Fingers and loose cable must be kept out of a belt drive on the outside of a reel's upright. Datum: the spool's axis at the upright's outer face.

The large pulley is 72 mm across its flanges, and its shaft ends 29 mm out. The motor's axis lies 142 mm to one side and 74 mm lower. Its pulley is 20.4 mm across. Around it, on a 32 mm circle, are M3 button heads, and the whole motor shifts 2 mm each way along the upright for belt tension.

The upright has M4 threads at 47 mm to the other side, 44 mm down, and at 173 mm to the motor's side, 84 mm down. The crate's wall stands 56 mm from the upright, and its floor 126 mm below the axis. The upright ends 30 mm above the spool's axis, and its edge slopes down from there on both sides. Round the shaft a bearing housing 54 mm across stands out from it, and the large pulley begins 7.5 mm out.

The guard must come off with the reel in place. The belt runs at up to 800 rpm on the motor's side. Twenty a year.

How it comes off decides the shape. Pulled sideways, a hood 33 mm deep would have to travel 29 mm to clear the shaft, 62 mm in all, and the crate's wall is at 56 mm. So it lifts upward, and its underside is open for pulleys and shaft to pass.

The outline wraps both pulleys with straight tangents and then runs straight down, ending 7 mm above the crate's floor. Inside, the radius is 40 mm round the large pulley, 4 mm clear of it. Round the motor it is 24 mm, because the screw heads reach about 19 mm and shift by 2 mm. The depth leaves 2 mm beyond the shaft's end.

Such a deep shell with 2 mm walls is printed in PA12, which needs no tool for 20 a year. Two ears, 5 mm thick, take the M4 screws. The outer edges are rounded by 2 mm.

The upright closes most of the hood's back, but not over the large pulley. There the hood reaches 40 mm above the axis inside and the upright only 30 mm: an open back would leave fingers and cable a gap up to 10 mm high, and the pulley stands 6 mm up into it. So the hood has a back wall 2 mm thick, flush with its open face, over all that lies above the spool's axis and more than 29 mm from it. That laps 1 mm over the upright's top edge and clears the bearing housing by 2 mm. It ends at the axis, 58 mm wide open below, so the guard still lifts off upward past the 54 mm housing.

The part in CadQuery (millimetres):

```python
"""Belt guard. A hood that is open toward the crate's floor, so that it lifts off with the reel in place. It hangs from z = 0, the outer face of the upright. Its x and y are the reel's y (toward the motor) and z (up), with the spool's axis at (-70, 134)."""

import cadquery as cq

CLEAR = {2.2: 2.4, 2.9: 3.2, 3: 3.4, 4: 4.5, 5: 5.5, 6: 6.6, 8: 8.4}
FLOOR_Z = (5, 8)
SPOOL_Y = -70
SPOOL_Z = 134
SHEET_T, BEND_R = 3, 4
FRAME_Z = FLOOR_Z[1]
UPRIGHT_Z = FRAME_Z + SHEET_T + BEND_R
REEL_MOTOR_AT = (72, 60)
BELT_GUARD_R, BELT_GUARD_H, BELT_GUARD_WALL, BELT_GUARD_EAR = (42, 26), 33, 2, 5
BELT_GUARD_BACK_R = 29  # the back wall starts between the bearing housing and the upright's top edge
BELT_GUARD_SCREWS = [(SPOOL_Y - BELT_GUARD_R[0] - BELT_GUARD_EAR, 90), (REEL_MOTOR_AT[0] + BELT_GUARD_R[1] + BELT_GUARD_EAR, 50)]
Z = cq.Vector(0, 0, 1)

BELT_WHEELS = [cq.Vector(SPOOL_Y, SPOOL_Z), cq.Vector(*REEL_MOTOR_AT)]


def hood_outline(inset):
    """In (y, z): an arc over each pulley, joined by a tangent, with straight sides down to the open end."""
    (big, small), (big_r, r) = BELT_WHEELS, [radius - inset for radius in BELT_GUARD_R]
    left, right, low = big.x - big_r, small.x + r, UPRIGHT_Z - inset
    way, lean = (small - big).normalized(), (big_r - r) / (small - big).Length
    up = way * lean + Z.cross(way) * (1 - lean**2) ** 0.5
    big_top, small_top = big + up * big_r, small + up * r
    return (
        cq.Workplane("XY")
        .moveTo(left, low)
        .lineTo(left, big.y)
        .tangentArcPoint((big_top.x, big_top.y), relative=False)
        .lineTo(small_top.x, small_top.y)
        .tangentArcPoint((right, small.y), relative=False)
        .lineTo(right, low)
        .close()
    )


guard = hood_outline(0).extrude(-BELT_GUARD_H).faces("<Z").edges().fillet(BELT_GUARD_WALL)
ears = cq.Workplane("XY").pushPoints(BELT_GUARD_SCREWS).circle(3 * BELT_GUARD_EAR / 2).extrude(-BELT_GUARD_EAR)
guard = guard.union(ears).cut(hood_outline(BELT_GUARD_WALL).extrude(-(BELT_GUARD_H - BELT_GUARD_WALL)))

# the back wall, where the hood stands above the upright; open below, to lift off past the housing
back = (
    hood_outline(BELT_GUARD_WALL / 2)
    .extrude(-BELT_GUARD_WALL)
    .cut(cq.Workplane("XY").center(SPOOL_Y, SPOOL_Z / 2).rect(4 * SPOOL_Z, SPOOL_Z).extrude(-BELT_GUARD_WALL))
    .cut(cq.Workplane("XY").center(SPOOL_Y, SPOOL_Z).circle(BELT_GUARD_BACK_R).extrude(-BELT_GUARD_WALL))
)
screws = cq.Workplane("XY").pushPoints(BELT_GUARD_SCREWS).circle(CLEAR[4] / 2).extrude(-BELT_GUARD_EAR)

result = guard.union(back).cut(screws)
```
